A 12 kW solar inverter smooths its currents with inductors of 0.73 mH, each having 88 turns shared between two coils that are wound beforehand, and this part is one of the two equal halves that close the magnetic path through both. Measured from the inductor's middle, the coils' sleeves have bores of 14 × 36 mm, with corners rounded to 1.5 mm, on axes 14.5 mm to either side and reach 26 mm toward each half, while in each bore a 12 mm block of pressed iron powder between two 2 mm spacers puts the halves' end faces at 8 mm. The current peaks at 51 A with ripple at 18 kHz, everything is cast in resin in a pocket that allows 43 mm lengthwise and 30 mm sideways from the middle, and 600,000 halves are needed a year.

Finished coils have to slip on, so each half is a U with two straight legs. They measure 13 × 35 mm, which leaves 0.5 mm along each side in the sleeves, but only 0.09 mm where the legs' square corners meet the bores' rounded ones, so both sizes are upper limits. At the peak, 0.73 mH × 51 A / (88 × 455 mm²) = 0.93 T over the gross section, or about 1.25 T if metal fills 75% of it. Amorphous iron ribbon saturates near 1.5 T. Ferrite, held to 0.35 T, would need 2.7 times the section and wouldn't enter the sleeves. The thin ribbon also keeps eddy losses low at 18 kHz.

The ribbon is wound on a mandrel, bonded with resin and cut in two. The window is 16 mm wide and 21 mm deep, so it ends 29 mm from the middle, 3 mm past the sleeves. Its corners have a radius of 2 mm, because ribbon can't be wound round a sharp edge, and 13 mm of build makes that 15 mm outside. The cut faces are ground, so that the spacers set the gap.

CAD program (CadQuery, mm):

```python
"""Inductor core."""

import cadquery as cq

CORE_BUILD = 13
CORE_WIDE = 35
CORE_WINDOW = (16, 42)
CORE_R = 2


def plus(size, more):
    return tuple(side + more for side in size)


def half_block(size, r):
    """The y > 0 half of a block about the origin, its corners along z rounded."""
    return (
        cq.Workplane("XY")
        .box(size[0], size[1] / 2, CORE_WIDE, centered=(True, False, True))
        .edges("|Z and >Y")
        .fillet(r)
    )


def make_inductor_core():
    """One half of a cut core; its ground faces lie on y = 0."""
    outside = half_block(plus(CORE_WINDOW, 2 * CORE_BUILD), CORE_R + CORE_BUILD)
    return outside.cut(half_block(CORE_WINDOW, CORE_R))


result = make_inductor_core()
```
